The end walls of a rover's load box are 2.5 mm aluminium sheet, 560 mm wide, and people reach over them all day. I want a comfortable, stiff top edge: one piece on each face of each end wall, so four per rover and 160 a year.

From the middle of the wall's top edge: M6 bolts pass through both pieces and the wall at ±112 mm, 21.5 mm down. A window begins 45 mm down and must stay open. Holes that must stay free begin 153 mm to either side. The screws that hold the wall at its corners are 263.5 mm to either side. On a 15° slope the full load can lean on the wall with 254 N. The box stands out in sun and rain, and a damaged piece should be replaceable on its own.

A bare 2.5 mm edge cuts into an arm. Two strips, 10 mm thick, make it 22.5 mm wide. Ash is tough, pleasant to touch and cheap to rout in small numbers; paint keeps the weather out.

Each strip is 268 mm long, which ends it 19 mm short of the free holes, and 43 mm high. With the bolts on its centre line, its top is level with the sheet and its lower edge stays 2 mm above the window.

The bolts sit in thin sheet that bends with the strips, so the span that counts is the wall's, 527 mm between its corner screws. If one strip alone took the 254 N in the middle, the moment would be 254 × 527 / 4 = 33.5 N m. Over 43 × 10² / 6 = 717 mm³ that is 47 MPa, just under half of what ash bears.

The edges of the outer face are rounded to 2 mm; the back stays sharp and flat against the sheet. Two 6.6 mm holes take the bolts, so either strip can be changed.

The model, in OpenSCAD:

```openscad
// End rail. The origin lies on the back face midway between the bolts, 21.5 mm below the wall's top edge; X runs along the edge, Y up, Z away from the sheet.

$fn = 96;

RAIL_H = 43;
RAIL_T = 10;
RAIL_EDGE = 2;
END_RAIL = 268;
END_BOLTS = [-112, 112];
CLEAR_M6 = 6.6;
eps = 0.01;

// Holes along Z from z0 to z1.
module rounds(places, d, z0, z1) {
    for (p = places)
        translate([p[0], p[1], z0 - eps])
            cylinder(d = d, h = z1 - z0 + 2 * eps);
}

// Cross-section standing on the back face, its two front corners rounded.
module section(width) {
    hull() {
        translate([-width / 2, 0])
            square([width, RAIL_T - RAIL_EDGE]);
        for (side = [-1, 1])
            translate([side * (width / 2 - RAIL_EDGE), RAIL_T - RAIL_EDGE])
                circle(r = RAIL_EDGE);
    }
}

// The rounded front edges meet in mitres at the corners.
module strip(length, bolts) {
    difference() {
        intersection() {
            rotate([90, 0, 90])
                linear_extrude(height = length + 2 * eps, center = true)
                    section(RAIL_H);
            rotate([90, 0, 0])
                linear_extrude(height = RAIL_H + 2 * eps, center = true)
                    section(length);
        }
        rounds([for (x = bolts) [x, 0]], CLEAR_M6, 0, RAIL_T);
    }
}

strip(END_RAIL, END_BOLTS);
```
